Each thruster of a river-cleaning underwater vehicle slides as a unit into a pod on the hull. This part surrounds the propeller, carries the motor and locks into the pod.

Datum: the axis and the outlet end.

1. Propeller: 62 mm diameter, middle at 22 mm.
2. Motor: 26 mm round foot with its face at 3.5 mm; four M3 threads on a 16 × 19 mm cross, set 45° to the keyway. An 8 mm collar turns at its centre, down to 0.65 mm, and water must reach the bush there.
3. Motor lead: 4 mm, leaving opposite the keyway at 7.3 mm, with a large fitting already on its end.
4. Pod: keyway 9.6 mm wide, out to radius 46, open at the outlet and 65.3 mm long. M3 screws enter from outside at 14, 35 and 56 mm. Elsewhere there is room to radius 39; clockwise beside the keyway, seen from the inlet, to radius 45.
5. A pod fin lies anticlockwise of the keyway, radius 39.5 to 46, at 12 to 24 mm. Reversed fitting must be impossible.
6. Peak thrust 20 N either way, under water. Forty a year.

A 65 mm bore leaves 1.5 mm at the propeller's tips. The 72 mm long wall swells from 69 mm outside at the ends to 74 mm in the middle, inside the pod's 39 mm radius.

Four arms, 4 mm wide and 5 mm deep, hold a 29 mm motor seat with a 1.5 mm centring recess. At 20 N each arm carries 5 N over 18 mm: 90 / (4 × 5² / 6) = 5.4 MPa, low for PA12. A 9.5 mm hole clears the turning collar and lets water in to the bush.

The 9 mm rib fills the keyway and takes three M3 inserts. A tab beside it, out to radius 43, clears the fin when fitted correctly and strikes it if the duct goes in end for end. Since the lead already has its fitting, it drops into a slot open at the outlet. Three further slots pierce the wall.

Powder printing makes arms, rib and wall in one piece without a mould. The duct is printed standing, so that its bore stays round, then painted.

The part in CadQuery (millimetres):

```python
"""Duct."""

import math

import cadquery as cq

PLAY = 0.3
LEAD_IN = 0.4
CLEAR = {3: 3.4, 4: 4.5, 5: 5.5, 10: 10.5}  # clearance holes by thread
INSERT_L = {3: 6, 4: 8, 5: 8}  # heat-set inserts by thread
DUCT_L, DUCT_BORE, DUCT_LIP_D, DUCT_D, DUCT_LIP_R = 72, 65, 69, 74, 0.8
RIB_R, RIB_W, RIB_L, RIB_NOSE_R = 46, 9, 58, 6
TAB_R, TAB_Y, TAB_Z = (39.5, 43), 9, (12, 24)  # a tab beside the rib meets a fin in the pod if the duct is put in end for end
DUCT_SCREWS_Z = (14, 35, 56)
SLOT_L, SLOT_W, SLOT_Z = 17, 7, 40.5
SEAT_D, SEAT_T, SEAT_RECESS, SEAT_HOLE, ARM_W = 29, 5, 1.5, 9.5, 4
MOTOR_FOOT_D = 26
MOTOR_SCREWS = [
    (r * math.cos(math.radians(45 + 90 * k)), r * math.sin(math.radians(45 + 90 * k)))
    for k, r in enumerate((8, 9.5, 8, 9.5))
]  # M3 cross 16 x 19 of the 22 series
LEAD_D, LEAD_Z = 4, 7.3  # three-core motor lead


def across(x):
    """The plane square to the x axis at x: its own x is the part's y, its own y is the part's z, and it faces +x, the rib's side."""
    return cq.Workplane("YZ", origin=(x, 0, 0))


def insert_holes(part, places, thread):
    """Sinks insert holes into the part at places on its workplane, with a lead-in at each mouth."""
    d = thread + 1
    return part.pushPoints(places).cskHole(d, d + 2 * LEAD_IN, 90, depth=INSERT_L[thread] + 1.5)


rib_x = DUCT_BORE / 2 + 1
side = (
    cq.Workplane("XY")
    .box(RIB_R, 2 * RIB_W, (DUCT_L + RIB_L) / 2 - PLAY, centered=(False, True, False))
    .edges(">X and >Z")
    .fillet(RIB_NOSE_R)
)
tab = (
    cq.Workplane("XY")
    .box(TAB_R[1] - rib_x, TAB_Y, TAB_Z[1] - TAB_Z[0], centered=False)
    .translate((rib_x, -TAB_Y, TAB_Z[0]))
)
rib = (
    across(rib_x)
    .center(0, DUCT_L / 2)
    .slot2D(RIB_L, RIB_W, 90)
    .extrude(RIB_R - rib_x)
    .intersect(side)
    .union(tab)
)

wall = (
    cq.Sketch()
    .arc((DUCT_LIP_D / 2, 0), (DUCT_D / 2, DUCT_L / 2), (DUCT_LIP_D / 2, DUCT_L))
    .segment((DUCT_BORE / 2, DUCT_L))
    .segment((DUCT_BORE / 2, 0))
    .close()
    .assemble()
    .vertices(">Y")
    .fillet(DUCT_LIP_R)
)
duct = cq.Workplane("XZ").placeSketch(wall).revolve(360, (0, 0, 0), (0, 1, 0)).union(rib)

slot = (
    across(DUCT_BORE / 2 - 1)
    .center(0, SLOT_Z)
    .slot2D(SLOT_L, SLOT_W, 90)
    .extrude(DUCT_D - DUCT_BORE)
)
for angle in (90, 180, 270):
    duct = duct.cut(slot.rotate((0, 0, 0), (0, 0, 1), angle))

# the motor's seat on four arms
seat = (
    cq.Sketch()
    .circle(SEAT_D / 2)
    .rect(DUCT_BORE + 1, ARM_W, angle=45)
    .rect(DUCT_BORE + 1, ARM_W, angle=-45)
    .clean()
    .circle(SEAT_HOLE / 2, mode="s")
    .push(MOTOR_SCREWS)
    .circle(CLEAR[3] / 2, mode="s")
)
duct = duct.union(cq.Workplane("XY").placeSketch(seat).extrude(SEAT_T))
recess = (
    cq.Workplane("XY", origin=(0, 0, SEAT_T))
    .circle((MOTOR_FOOT_D + PLAY) / 2)
    .extrude(-SEAT_RECESS)
)
duct = duct.cut(recess)

# the lead drops into an open slot
lead = (
    across(-DUCT_D / 2)
    .slot2D(2 * LEAD_Z + LEAD_D + PLAY, LEAD_D + PLAY, 90)
    .extrude(DUCT_D - DUCT_BORE)
)
duct = duct.cut(lead)

duct = insert_holes(duct.copyWorkplane(across(RIB_R)), [(0, z) for z in DUCT_SCREWS_Z], 3)

result = duct
```
